Two plastic water tanks stand side by side on a steel shelf in a scrubbing robot. They must run empty through outlets at their rear ends, so their floors have to fall 1.5° to the rear. You are designing the supports that set this slope, two under each tank.

The tank's underside is flat, 426 mm long, with corners rounded over the last 15 mm at each end. Its low end should sit about 3 mm above the shelf. The supports run fore and aft, 55 and 155 mm from the machine's centre plane. The shelf has a 50 mm hole for an outlet, centred 186 mm from the centre plane and 176 mm behind the tank's middle; keep out of it.

A full tank weighs about 38 kg, and sills can treble that for a moment. Spilt water will reach the shelf. Yearly need: 6,000.

A long wedge standing on edge gives the slope without any machining. I cut it from 3 mm mild steel sheet by laser, weld it to the shelf and powder coat the two together.

It is 390 mm long, so it ends within the 396 mm of flat tank floor. It rises from 3 mm at the rear to 3 + 390 × tan 1.5° = 13.2 mm in front.

Half a full tank is 186 N, or about 560 N over a sill. Spread over 390 × 3 mm, that presses on the plastic with 0.5 MPa, which a polyethylene floor bears easily. The outer runner's side face lies at 156.5 mm, and the outlet's hole begins at 161 mm, which leaves 4.5 mm between them.

All four pieces are the same.

The part in CadQuery (millimetres):

```python
"""Tank runner. A wedge, welded on edge on the shelf.

It is drawn lying on its side: x runs to the rear from the tank's middle, y upward from the shelf, and z across the robot.
"""

import math
import cadquery as cq

SHEET = 3
SHELF_Z = 440
TANK_Y = -82
TANK_SLOPE = 1.5
RUNNER_LOW = 3
RUNNER_LONG = 390


def tan(degrees):
    return math.tan(math.radians(degrees))


def tank_floor(y):
    """Height of the tanks' undersides above the ground, at a distance y behind the robot's drive axle."""
    return SHELF_Z + RUNNER_LOW + (TANK_Y + RUNNER_LONG / 2 - y) * tan(TANK_SLOPE)


half = RUNNER_LONG / 2
runner = (
    cq.Workplane("XY")
    .polyline([(-half, 0), (half, 0), (half, RUNNER_LOW), (-half, tank_floor(TANK_Y - half) - SHELF_Z)])
    .close()
    .extrude(SHEET)
)

result = runner
```
